We need a guard that keeps hands and curtains off the two right-hand rotors of a 155 g quadcopter, and that the owner can replace.

Datum: x left, y aft, z up from the ground, mm. The rotors turn about (−56.5, −45.5) and (−42.5, 45.5). Their propellers are 62.6 across, with hubs up to z 26.9 and blades up to z 26. Round each runs a frame wall of 39.5 outer radius, with a flat rim at z 28. The wall has windows 5.0 wide, from z 19.6 to 23.55. Counted from outboard toward aft, they lie at 100, −6, −35 and −125° on the front wall, and at −79, 5 and 125° on the rear. Slots of 2.0 × 1.4, long fore and aft, lie in the rim at radius 37.7, ±45°. Between the two walls the frame's edge runs through a hollow of 7.5 radius about (−40.1, −1.4), which touches both. Inboard stands the canopy: its foot reaches out to x −24.3 beside the front rotor and −21 beside the rear one, and it ends at y 50. Behind it the battery slides out aft, 31.6 wide about x 0, with its underside at z 33.

A palm may press with 5 N on the middle over either rotor. Air must still get in. The whole craft may be no higher than 65. 200,000 a year.

Because the guard has to flex over the frame and take knocks, it is moulded in polypropylene. One piece spans both rotors.

Over each rotor lies a shallow dome: a hub, three rings 19.6, 39.2 and 58.8 mm across, four spokes to the rim and a short fifth to the middle ring. Toward the canopy short ties join the outer ring to the middle one, one over the front rotor and two over the rear. The bars are 2.1 mm wide and 2.6 mm high. With 5 N on the hub each long spoke takes 1.25 N. On a clamped foot it would sink about 1.4 mm, but the hooks have 0.25 mm of play in their windows and the rim can roll. The sum therefore takes the feet as free to turn: the spokes then sink 5.5 mm, out of 7.0 mm over the propeller's hub. That leaves 1.5 mm, to be proved by test. Bars 1.6 mm high would sink 23 mm on such feet, and the guard would strike the propeller's hub.

With the middle ring alone, the openings out to the rim would be over 17 mm wide. A palm would be stopped but a finger wouldn't, and it would reach the blades some 7 mm under the bars. With three rings every opening is under 8 mm, against 8.6 mm for a child's test finger: 7.7 mm from ring to ring, 7.6 mm on the slant from the outer ring to the guard's rim, and 7.9 mm to the frame's edge where the guard has no rim. A finger pushed hard can still spring the bars apart, so the test finger must be tried on the first mouldings.

Over the front rotor the outer ring runs whole past the canopy. Over the rear one it ends 0.6 mm beside the canopy and 1 mm behind it, which closes the gaps there too. Behind the canopy a ring at the dome's height, with its top at z 34, would block the battery's way out. There the ring and its tie step down to a top at z 32.4, 0.6 mm under the battery. Their underside is then 3.8 mm over the blades, so the load test must watch it as well. The inner and outer rings cover up to 15% more of the rotor's air inlet, and with the deeper bars they make the guard some 3 g heavier, so lift must be measured with them in place.

A skirt reaches over the frame's edge, and seven hooks, 4.4 mm wide, snap into the windows. Over each barb the rim is notched, so that the mould's steel reaches it without a slide. Pegs of 1.2 mm enter the slots and place the guard. The spokes end in flared feet, which spread their load into the rim.

CAD program (build123d, mm):

```python
"""Right guard."""

import functools
import math
from build123d import *

PLAY = 0.1
DRAFT = 1.0
SHUT_OFF = 3.2
FRONT_X, REAR_X, ROTOR_Y = 56.5, 42.5, 45.5
DUCT_R = 39.5
THROAT_R = 33.0
SPLIT_Z = 27.0
DECK_Z = 28.0
SLOT_R, NOSE_NOTCH_R = 7.5, 22.0
TAIL_NOTCH_R = 7.5
SPOKES = {"front": (111, 45, -45, -135), "rear": (-94, -45, 45, 135)}
SHORT_SPOKE = {"front": 165, "rear": -161}
TIES = {"front": (165,), "rear": (-130, 160)}  # from the middle ring to the outer one
HOOKS = {"front": (100, -6, -35, -125), "rear": (-79, 5, 125)}  # each stands clear of a spoke's foot, so that the mould's steel reaches its barb
PEG_ANGLES = (45, -45)
PEG_R = 37.7
PEG_D = 1.2
GUARD_TOP, GUARD_SAG, GUARD_RIM_Z, SKIRT_Z = 36.5, 4.5, 29.4, 26.4
GUARD_OUT, GUARD_IN, GUARD_RING_R, FOOT_R, BAR_W, BAR_H, GUARD_END = 1.25, 1.7, 19.6, 37.4, 2.1, 2.6, 138
INNER_RING_R, OUTER_RING_R = 9.8, 29.4  # with the middle ring they leave openings under 8 mm, which stop a child's finger
RING_SINK = 0.05  # these two lie that much lower than the spokes, so that no faces coincide
CANOPY_X, CANOPY_Y = 21.6, (10, 51)  # room for the canopy beside the rear rotor
WAY_X, WAY_Y, WAY_Z = 17.0, (50, 66.5), 32.4  # the battery's way out, above WAY_Z
FOOT_W = 7.2
HOOK_W = 4.4
CATCH_Z = 23.3
HOOK_Z = 21.6
BARB_R = 38.85
DUCTS = [("front", 1), ("front", -1), ("rear", -1), ("rear", 1)]


def tan(degrees):
    return math.tan(math.radians(degrees))


def polar(r, degrees):
    return Vector(r * math.cos(math.radians(degrees)), r * math.sin(math.radians(degrees)))


def centre(end, side=1):
    return Vector(side * FRONT_X, -ROTOR_Y) if end == "front" else Vector(side * REAR_X, ROTOR_Y)


def around(end, side, angle=0, z=0):
    """The place on a duct's axis whose x points along that angle."""
    return Location(centre(end, side) + Vector(0, 0, z), (0, 0, angle if side > 0 else 180 - angle))


def turned(points, arc=360):
    with BuildPart() as p:
        with BuildSketch(Plane.XZ):
            Polygon(*points, align=None)
        revolve(axis=Axis.Z, revolution_arc=arc)
    return p.part


def post(x, y, tip, root, d, draft=DRAFT):
    """A boss or core pin along z: d across at its tip, growing toward its root."""
    return Pos(x, y) * turned([(0, tip), (d / 2, tip), (d / 2 + abs(root - tip) * tan(draft), root), (0, root)])


def block(xs, ys, tip, root, draft=0.0):
    """A rib or pocket along z, to its sizes at the tip and growing toward its root."""
    with BuildPart() as p:
        for z, more in ((tip, 0), (root, 2 * abs(root - tip) * tan(draft))):
            with BuildSketch(Plane.XY.offset(z)):
                with Locations((sum(xs) / 2, sum(ys) / 2)):
                    Rectangle(abs(xs[1] - xs[0]) + more, abs(ys[1] - ys[0]) + more)
        loft(ruled=True)
    return p.part


def notch(a, b, r):
    """The centre of the hollow of radius r that touches two ducts, left of the way from b to a."""
    way = (b - a).normalized()
    return (a + b) / 2 - Vector(-way.Y, way.X) * math.copysign(math.sqrt((DUCT_R + abs(r)) ** 2 - ((b - a).length / 2) ** 2), r)


def outline(inside=0.0):
    """The plan of the frame: four ducts and the four hollows between them."""
    fl, fr, rr, rl = (centre(*d) for d in DUCTS)
    ring = [fl, notch(fl, rl, -SLOT_R), rl, notch(rl, rr, TAIL_NOTCH_R), rr, notch(rr, fr, -SLOT_R), fr, notch(fr, fl, NOSE_NOTCH_R)]
    with BuildSketch() as s:
        with BuildLine():
            for k, here in enumerate(ring):
                before, after = ring[k - 1] - here, ring[(k + 1) % 8] - here
                start, end = (math.degrees(math.atan2(v.Y, v.X)) for v in (before, after))
                if k % 2:
                    CenterArc(here, before.length - DUCT_R + inside, start, -((start - end) % 360))
                else:
                    CenterArc(here, DUCT_R - inside, start, (end - start) % 360)
        make_face()
    return s.sketch


def dome(down=0.0):
    """All that lies under the guard's crown, lowered by down."""
    r, top = DUCT_R + GUARD_OUT, GUARD_TOP - down
    with BuildPart() as p:
        with BuildSketch(Plane.XZ):
            with BuildLine():
                TangentArc((0, top), (r + 1, top - GUARD_SAG * (1 + 1 / r) ** 2), tangent=(1, 0))
                Polyline((r + 1, top - GUARD_SAG * (1 + 1 / r) ** 2), (r + 1, DECK_Z), (0, DECK_Z), (0, top))
            make_face()
        revolve(axis=Axis.Z)
    return p.part


@functools.cache
def spoke_foot():
    with BuildPart() as p:
        with BuildSketch(Plane.YZ.offset(FOOT_R - 1)):
            with BuildLine():
                Polyline((-FOOT_W / 2, GUARD_RIM_Z - 0.1), (-FOOT_W / 2, DECK_Z), (FOOT_W / 2, DECK_Z), (FOOT_W / 2, GUARD_RIM_Z - 0.1))
                for s in (1, -1):
                    TangentArc((s * BAR_W / 2, GUARD_RIM_Z + 2.2), (s * FOOT_W / 2, GUARD_RIM_Z - 0.1), tangent=(0, -1))
                Polyline((-BAR_W / 2, GUARD_RIM_Z + 2.2), (-BAR_W / 2, GUARD_TOP), (BAR_W / 2, GUARD_TOP), (BAR_W / 2, GUARD_RIM_Z + 2.2))
            make_face()
        extrude(amount=5)
        add(turned([(FOOT_R + 0.06, DECK_Z - 1), (DUCT_R + 0.6, DECK_Z - 1), (DUCT_R, GUARD_TOP + 1), (FOOT_R - 0.57, GUARD_TOP + 1)]), mode=Mode.INTERSECT)
    return p.part


def more_rings(end):
    """The inner and the outer ring over one duct, and the outer one's ties."""
    craft, low, high = Pos(-centre(end)), DECK_Z + 1, GUARD_TOP + 1
    with BuildPart() as p:
        add([turned([(r - BAR_W / 2, low), (r + BAR_W / 2, low), (r + BAR_W / 2, high), (r - BAR_W / 2, high)]) for r in (INNER_RING_R, OUTER_RING_R)])
        add([Rot(0, 0, angle) * block((GUARD_RING_R, OUTER_RING_R), (-BAR_W / 2, BAR_W / 2), low, high) for angle in TIES[end]])
        # Behind the canopy the bars reach lower, and overlap the higher ones where they step down
        with BuildPart(mode=Mode.SUBTRACT):
            add(dome(BAR_H + RING_SINK))
            add(craft * block((0, WAY_X + 2.5), WAY_Y, WAY_Z - BAR_H, GUARD_TOP), mode=Mode.SUBTRACT)
        add(dome(RING_SINK), mode=Mode.INTERSECT)
        # Room for the canopy and for the battery's way out
        add(craft * block((0, CANOPY_X), CANOPY_Y, DECK_Z, GUARD_TOP), mode=Mode.SUBTRACT)
        add(craft * block((0, WAY_X), WAY_Y, WAY_Z, GUARD_TOP), mode=Mode.SUBTRACT)
    return p.part


def web(end):
    """Hub, three rings and five spokes over one duct, with a flared foot under each long spoke."""
    with BuildPart() as p:
        with BuildSketch(Plane.XY.offset(DECK_Z + 1)) as plan:
            Circle(GUARD_RING_R + BAR_W / 2)
            Circle(GUARD_RING_R - BAR_W / 2, mode=Mode.SUBTRACT)
            for angle, length in [*[(a, FOOT_R + 1.4) for a in SPOKES[end]], (SHORT_SPOKE[end], GUARD_RING_R)]:
                Rectangle(length, BAR_W, rotation=angle, align=(Align.MIN, Align.CENTER))
            fillet([v for v in plan.vertices() if math.hypot(v.X, v.Y) < 5], 2.8)
            fillet([v for v in plan.vertices() if abs(math.hypot(v.X, v.Y) - GUARD_RING_R) < BAR_W], 0.9)
        extrude(amount=10)
        add(dome(BAR_H), mode=Mode.SUBTRACT)
        add([Rot(0, 0, angle) * spoke_foot() for angle in SPOKES[end]])
        add(dome(), mode=Mode.INTERSECT)
        add(more_rings(end))
    return p.part


def sector(points, width):
    """A piece of a ring round a duct, that wide at the barbs and drafted from there."""
    with BuildPart() as p:
        add(Rot(0, 0, -10) * turned(points, 20))
        add(block((30, 45), (-width / 2, width / 2), HOOK_Z, GUARD_TOP, SHUT_OFF), mode=Mode.INTERSECT)
    return p.part


@functools.cache
def hook():
    """A tab under the guard's skirt whose barb catches in a window of the lower frame."""
    out = DUCT_R + GUARD_OUT - 0.02
    return sector([(BARB_R, SKIRT_Z + 0.5), (BARB_R, CATCH_Z - 0.4), (DUCT_R + 0.1, HOOK_Z), (out - 0.2, HOOK_Z), (out - 0.06, CATCH_Z), (out, SKIRT_Z + 0.5)], HOOK_W)


@functools.cache
def hook_notch():
    """The room over a barb, open to the top so that the mould's steel reaches it."""
    back = DUCT_R + PLAY + 0.01
    return sector([(DUCT_R - 3, CATCH_Z), (back, CATCH_Z), (back + 0.07, GUARD_RIM_Z + 0.3), (DUCT_R - 3, GUARD_RIM_Z + 0.3)], HOOK_W + 0.1)


def guard_reach():
    """The part of the frame's rim that the left guard covers."""
    front, rear = centre("front"), centre("rear")
    corners = [front + polar(30, -GUARD_END), front + polar(55, -GUARD_END), (20, -110), (120, -110), (120, 110), (5, 110), rear + polar(55, GUARD_END), rear + polar(30, GUARD_END), (28, 0)]
    with BuildSketch() as s:
        Polygon(*[tuple(Vector(c))[:2] for c in corners], align=None)
    return s.sketch


@functools.cache
def make_left_guard():
    with BuildPart() as p:
        extrude(Pos(0, 0, SKIRT_Z) * outline(-GUARD_OUT), GUARD_RIM_Z - SKIRT_Z, dir=(0, 0, 1))
        fillet(p.faces().sort_by(Axis.Z)[-1].edges(), 0.5)
        extrude(Pos(0, 0, SKIRT_Z) * outline(GUARD_IN), 5, dir=(0, 0, 1), mode=Mode.SUBTRACT)
        extrude(Pos(0, 0, SKIRT_Z) * outline(-PLAY), DECK_Z - SKIRT_Z, dir=(0, 0, 1), mode=Mode.SUBTRACT)
        extrude(guard_reach(), 40, dir=(0, 0, 1), mode=Mode.INTERSECT)
        for end in SPOKES:
            add(around(end, 1) * web(end))
            add([around(end, 1, a) * hook() for a in HOOKS[end]])
            add([around(end, 1, a) * hook_notch() for a in HOOKS[end]], mode=Mode.SUBTRACT)
            add([around(end, 1, a) * post(PEG_R, 0, SPLIT_Z - 0.2, GUARD_RIM_Z + 2.4, PEG_D) for a in PEG_ANGLES])
        # The rim ends flush with the last spoke of each duct
        add([around(end, 1, SPOKES[end][-1]) * block((THROAT_R, DUCT_R + 5), (s * (BAR_W / 2 + 0.02), s * FOOT_W), SKIRT_Z - 1, GUARD_TOP) for end, s in (("front", -1), ("rear", 1))], mode=Mode.SUBTRACT)
    return p.part


with BuildPart() as p:
    add(make_left_guard())
    mirror(about=Plane.YZ, mode=Mode.REPLACE)

result = p.part
```
